- Keeps four swinging toy legs on their posts and steadies the posts' tips.
- Datum: floor on the body's centre line, 10 mm ahead of the driven wheels' axle; the part lies at negative x, y is rearward, z up.
- Posts at (-20.3, -12), (-15, -1), (-20.3, 10) and (-11.5, 19.2), 3.4 mm across at z 34.55, ending at z 36.25. The legs' hubs reach z 34.4.
- Bosses for 2.3 mm screws at (-6.2, -6.1), (-6.2, 4.1) and (-4.5, 24.1), with tops at z 34.55.
- Two 0.9 mm motor leads run rearward along x 0 at about z 37. They must not wander into the legs.
- A mirror-image plate for the other four legs lies at positive x, 0.3 mm away at the middle. Its inner rib, from x 2.6, is the leads' other wall.
- Ribs of the domed outer shell end at z 36.4 over each post and can take upward thrust.
- Worst load: 10 N upward at a toe 102 mm from its post, a 1,020 N mm tipping moment.
- Indoors; 100,000 a year.

Four free post tips would each bend alone under a lifted leg. One plate joins them and shares the load. It is moulded in ABS, 1.7 mm thick, and rests on the screw bosses, which leaves 0.15 mm over the hubs so that the legs swing freely.

Each post enters a bore with 0.1 mm of play. A 45 degree lead-in below the bores lets the plate find all four tips in one go. The plate's top is at z 36.25, 0.15 mm under the shell's ribs, so a hard lift closes that gap and the shell takes part of the thrust.

Ribs stand on top. One beside the middle, up to z 39, is the near wall of the leads' trough. A second, parallel to it, and two cross ribs in line with the front screws stiffen the plate between the posts. The outer top edge is chamfered by 0.7 mm to clear the domed shell.

The model, in build123d:

```python
"""Right retainer."""

import functools
import math
from build123d import *

DRAFT = 0.7
LEGS = {
    1: ((20.3, -12), [(27.3, -17.1, 22.5), (35.8, -24.2, 24), (51.5, -36.9, 41), (58.6, -57.2, 31.3), (58, -74.6, 17.1), (54, -87.2, 6.6)]),
    2: ((15, -1), [(29.9, -2.6, 22.5), (40.9, -4.2, 24), (63.7, -11.5, 40), (81.4, -28.9, 29.6), (92.6, -43.9, 16.1), (101.3, -55.7, 5.9)]),
    3: ((20.3, 10), [(27.6, 11.1, 22.5), (37.9, 13.4, 24.5), (60.4, 17.8, 42.6), (82.2, 13.4, 29.1), (98, 6.4, 15.4), (113, -0.3, 6)]),
    4: ((11.5, 19.2), [(21.4, 23.4, 22.5), (31.4, 29.3, 24), (50.5, 42.8, 40.6), (65.2, 60.6, 29.3), (74.7, 78.2, 14.9), (82.7, 90.7, 6.1)]),
}
SCREW_HOLE = 2.5
TANG = (26.9, 34.4)
RETAINER = (34.55, 36.25)
STOP = 8  # degrees at which a forced leg's tail meets a boss or rib of the gearbox; neighbours would touch at 8.8
POST_D = 3.6
TAIL_X = {1: 6.2, 2: 6.2, 3: 6.2, 4: 4.5}
TAIL_W = 3
STOP_BOSS = 4.8
RETAINER_OUTLINE = [(0.15, -15.8), (22.4, -15.8), (24.2, -11.5), (24.2, 6.5), (23.1, 11.7), (19.8, 17), (14, 23), (8, 26.8), (1.8, 26.8), (1.8, 20), (0.15, 19)]
TROUGH = (2.6, -14, 19, 39)  # the retainers' inner ribs keep the motor leads in the middle: half gap, from y, to y, top


def lean(height, angle=DRAFT):
    return abs(height) * math.tan(math.radians(angle))


def post(x, y, z0, z1, d, angle=DRAFT):
    """A round boss or core pin, d across at z0, that narrows toward z1 (widens, if the angle is negative)."""
    plane = Plane((x, y, z0), z_dir=(0, 0, z1 - z0))
    return Solid.make_cone(d / 2, d / 2 - lean(z1 - z0, angle), abs(z1 - z0), plane) if angle else Solid.make_cylinder(d / 2, abs(z1 - z0), plane)


def slab(x0, x1, y0, y1, z0, z1, angle=DRAFT, corner=0.0):
    """A rib or pocket, at size at z0, that narrows toward z1 (widens, if the angle is negative)."""
    centre, size = ((x0 + x1) / 2, (y0 + y1) / 2), (abs(x1 - x0), abs(y1 - y0))
    with BuildPart() as block:
        with BuildSketch(Plane((*centre, z0))):
            RectangleRounded(*size, corner) if corner else Rectangle(*size)
        extrude(amount=z1 - z0, taper=angle) if z1 > z0 else extrude(amount=z0 - z1, dir=(0, 0, -1), taper=angle)
    return block.part.solid()


def tail_length(n):
    return LEGS[n][0][0] - TAIL_X[n]


def tail_room(n):
    """How far to each side of its post's y a leg's tail can go."""
    return tail_length(n) * math.sin(math.radians(STOP)) + TAIL_W / 2


def retainer_screws():
    """Their bosses are stops for the tails beside them."""
    return [(TAIL_X[n], LEGS[n][0][1] + way * (tail_room(n) + STOP_BOSS / 2)) for n, way in ((2, -1), (2, 1), (4, 1))]


@functools.cache
def make_left_retainer():
    """Holds four legs down on their posts, and shuts the linkage off from the leads."""
    gap, start, end, top = TROUGH
    with BuildPart() as retainer:
        with BuildSketch(Plane.XY.offset(RETAINER[0])) as plate:
            Polygon(*RETAINER_OUTLINE, align=None)
            fillet([v for v in plate.vertices() if v.X > gap], 2.6)
        extrude(amount=RETAINER[1] - RETAINER[0])
        chamfer([e for e in retainer.faces().sort_by(Axis.Z)[-1].edges() if e.center().X > gap], 0.7)  # clears the dome
        add([slab(gap, gap + 1.2, start, end, RETAINER[1], top), slab(9.2, 10.4, start, end - 2, RETAINER[1], top),
             *(slab(9.8, 20, y - 0.6, y + 0.6, RETAINER[1], top - 0.5) for _, y in retainer_screws()[:2])])
        bore = POST_D + 0.1 - 2 * lean(RETAINER[0] - TANG[0])
        add([*(post(*pivot, *RETAINER, bore, 0) for pivot, _ in LEGS.values()), *(post(*pivot, RETAINER[0], RETAINER[0] + 0.35, bore + 0.6, 45) for pivot, _ in LEGS.values()),
             *(post(*at, *RETAINER, SCREW_HOLE, 0) for at in retainer_screws())], mode=Mode.SUBTRACT)
    return retainer.part


part = make_left_retainer()
plane = Plane.YZ

with BuildPart() as other:
    mirror(part, plane)

result = other.part
```
